A gas hose screws onto a horizontal pipe at the back of an oven, and people will tug it. This bracket must carry a pull of 200 N, straight back along the pipe, into the oven's side wall, so that none of the gas joints further in has to. The pipe is steel, 26.9 mm in diameter, and its axis runs 30.1 mm from the wall's face. The wall has two M6 threads 26 mm above the axis, 20 mm apart along the pipe. The pipe and its manifold are put in place as one unit and then bolted up from the pipe's side, with about 1 mm of adjustment. We make 150 ovens a year with one each.

The pull acts 30 mm off the wall, so the bracket works in bending. I make it an angle of 3.04 mm 304 sheet, 42 mm high, laser-cut and folded.

One leg stands square to the pipe. At its bend the load gives 200 x 27 = 5,400 N mm on a section of 42 x 3.04² / 6 = 64.7 mm³, or 83 MPa; annealed 304 yields at about 205. The pull also acts at the leg's lower edge, 21 mm below its middle, and so twists it: 200 x 21 = 4,200 N mm, or 3 x 4,200 / (42 x 3.04²) = 32 MPa in shear. Together they make √(83² + 3 x 32²), about 100 MPa, or half the yield.

Its lower edge has a half-round cut of 26.9 mm that sits over the pipe like a saddle. It can be lowered onto a pipe that is already welded at its other end, and it leaves an arc to weld.

The other leg runs 54 mm forward along the wall. The bolts pass above the pipe, where a spanner reaches them, through 8 mm holes that give M6 bolts 1 mm of adjustment each way. Alone, the 10 mm heads would seat on a rim of only about 1 mm, and on one side on none at all once the 1 mm of adjustment is used up. That is too little for a gas pipe, so I put an M6 washer of 18 mm under each head, which leaves a rim of about 9 - 4 - 1 = 4 mm at worst. The washers are 1.6 mm thick, so the bolts are M6 x 12 instead of M6 x 10. Their grip is still to be tested under the full pull.

CAD program (FreeCAD, mm):

```python
"""Inlet bracket. Welded to the inlet pipe and bolted to the right wall: it takes the hose's pull.

Drawn in its place in the oven: x = 0 is the oven's middle, y = 0 its front and z = 0 the floor.
The wall's face is at x = 796.9; the pipe's axis is at x = 827, z = 220 and runs along y, toward the back.
"""

import FreeCAD as App
import Part
from FreeCAD import Vector

SHEET = 1.21
PLATE = 1.9
HEAVY = 3.04
PAD = 6.35
CASTOR_H = 108
CHASSIS = 44.45
DECK = CASTOR_H + PAD + CHASSIS + SHEET
RIGHT_WALL = 795
MANIFOLD_X = 827
INLET_D = 26.9
INLET_Z = DECK + 60
INLET_BRACKET_Y = 702
INLET_BOLTS = [(y, INLET_Z + 26) for y in (662, 682)]

x, y = RIGHT_WALL + PLATE, INLET_BRACKET_Y


def edges_at(shape, point):
    return [e for e in shape.Edges if e.CenterOfMass.distanceToPoint(point) < 0.01]


# Bent sheet, of inside radius HEAVY
outline = Part.makePolygon([
    Vector(MANIFOLD_X + 25, y, INLET_Z),
    Vector(x, y, INLET_Z),
    Vector(x, y - 54, INLET_Z),
    Vector(x + HEAVY, y - 54, INLET_Z),
    Vector(x + HEAVY, y - HEAVY, INLET_Z),
    Vector(MANIFOLD_X + 25, y - HEAVY, INLET_Z),
    Vector(MANIFOLD_X + 25, y, INLET_Z),
])
bracket = Part.Face(outline).extrude(Vector(0, 0, 42))
bracket = bracket.makeFillet(2 * HEAVY, edges_at(bracket, Vector(x, y, INLET_Z + 21)))
bracket = bracket.makeFillet(
    HEAVY, edges_at(bracket, Vector(x + HEAVY, y - HEAVY, INLET_Z + 21))
)

# Half-round cut for the pipe in the lower edge, and two round bolt holes;
# each M6 x 12 bolt has an 18 mm washer under its head, to span the wide hole
inlet = Part.makeCylinder(INLET_D / 2, 16, Vector(MANIFOLD_X, y - 8, INLET_Z), Vector(0, 1, 0))
bolts = [
    Part.makeCylinder(8 / 2, 16, Vector(x - 8, bolt_y, bolt_z), Vector(1, 0, 0))
    for bolt_y, bolt_z in INLET_BOLTS
]

result = bracket.cut([inlet] + bolts)
Part.show(result)
```
